- 800 a year of the centre of a small robot's driven wheel. Distances run outward from the drive's seat, which is milled about 2 mm deep into the body's side.
- Tyre: rubber moulded straight onto this part, 74 inside, 96 outside, from 7.5 to 32.5. Its tread must run true to the shaft. Nothing may pass 32.5.
- Shaft: 9.98 mm, ending at 25.5, with a 3 x 3 x 10 key centred at 19.5 whose top is 6.2 from the axis.
- Inner stop: a 16 mm sleeve ending at 13.5.
- Outer stop: a round cap, 16 across and 5 thick, with its inner face at 26.5, pulled in with 2.5 kN.
- Standing parts to clear: a flange 59 across up to 7, screw heads within 57 across up to 11, a nose 30 across up to 12.5.
- 350 N radial at the tread, 2 N m peak. Outdoors, hosed down.

The tread can only run true if rim and bore do, so both are turned in one chucking, from 6061. The tyre mould can then locate on the bore.

The bearing's nose and screw heads reach into the wheel, so the back is recessed 66 mm wide up to 13.5, which is also the face that meets the sleeve. A ring pocket between 26 and 62 mm goes on to 20.5. With a 7 mm dish in front, a 5 mm web is left to carry the load from rim to boss. Dish and pocket are milled.

The 10 mm bore is 13 mm long with a broached keyway. At 2 N m the key pushes with 400 N on about 8.5 mm² of flank, or 47 MPa, which 6061 stands.

The cap's seat is 16.2 mm wide and 6 mm deep, so the cap ends 1 mm inside the wheel's face. A groove 6 wide and 2 deep round the rim keys the rubber against sliding off sideways.

The model, in FreeCAD:

```python
"""Hub."""

import math
import FreeCAD as App
import Part
from FreeCAD import Vector

WIDTH = 390
WHEEL_W = 25
LEAD_IN = 0.4
SEAT_X = 162.5
KEYS = {8: (2, 1.2, 8), 10: (3, 1.8, 10)}  # DIN 6885 A: width, depth of seat and length for each shaft
WHEEL_OUT = WIDTH / 2 - SEAT_X
WHEEL_IN = WHEEL_OUT - WHEEL_W
HUB_D = 74
HUB_LIP_D = 67
HUB_BOSS_D = 26
DISH_DEPTH = 7
DISH_R = 8
HUB_BORE, HUB_SEAT, HUB_RECESS_D, HUB_KEYWAY = 10, 13.5, 66, 6.4
HUB_POCKET_D, HUB_WEB = 62, 5
KEY = KEYS[HUB_BORE][0]
HUB_GROOVE_W, HUB_GROOVE_DEPTH = 6, 2  # keys the tyre
CAP_D = 16
CAP_Z = 26.5
CAP_PLAY = 0.2


def ring(bore, d, height):
    return Part.makeCylinder(d / 2, height).cut(Part.makeCylinder(bore / 2, height))


def hub_rim():
    mid, r = WHEEL_IN + WHEEL_W / 2, HUB_D / 2
    return [(r, WHEEL_IN), (r, mid - HUB_GROOVE_W / 2), (r - HUB_GROOVE_DEPTH, mid - HUB_GROOVE_W / 2), (r - HUB_GROOVE_DEPTH, mid + HUB_GROOVE_W / 2), (r, mid + HUB_GROOVE_W / 2), (r, WHEEL_OUT)]


def dish_radii():
    """The two centres of the dish's round flanks."""
    reach = math.sqrt(DISH_R**2 - (DISH_R - DISH_DEPTH) ** 2)
    return HUB_BOSS_D / 2 + reach, HUB_LIP_D / 2 - reach


seat, (inner, outer) = (CAP_D + CAP_PLAY) / 2, dish_radii()
boss, lip = HUB_BOSS_D / 2, HUB_LIP_D / 2
floor = WHEEL_OUT - DISH_DEPTH
diag = DISH_R * math.sqrt(0.5)

points = [(boss, WHEEL_OUT), (seat, WHEEL_OUT), (seat, CAP_Z), (HUB_BORE / 2, CAP_Z), (HUB_BORE / 2, HUB_SEAT + LEAD_IN), (HUB_BORE / 2 + LEAD_IN, HUB_SEAT), (HUB_RECESS_D / 2, HUB_SEAT), (HUB_RECESS_D / 2, WHEEL_IN), *hub_rim(), (lip, WHEEL_OUT)]
outline = Part.makePolygon([Vector(x, 0, z) for x, z in points])
dish = [
    Part.Arc(Vector(lip, 0, WHEEL_OUT), Vector(outer + diag, 0, floor + DISH_R - diag), Vector(outer, 0, floor)).toShape(),
    Part.LineSegment(Vector(outer, 0, floor), Vector(inner, 0, floor)).toShape(),
    Part.Arc(Vector(inner, 0, floor), Vector(inner - diag, 0, floor + DISH_R - diag), Vector(boss, 0, WHEEL_OUT)).toShape(),
]
profile = Part.Face(Part.Wire(outline.Edges + dish))
hub = profile.revolve(Vector(0, 0, 0), Vector(0, 0, 1), 360)
hub = hub.cut(ring(HUB_BOSS_D, HUB_POCKET_D, WHEEL_OUT - DISH_DEPTH - HUB_WEB))
hub = hub.cut(Part.makeBox(KEY, HUB_KEYWAY, WHEEL_OUT, Vector(-KEY / 2, 0, 0)))

result = hub
Part.show(result)
```
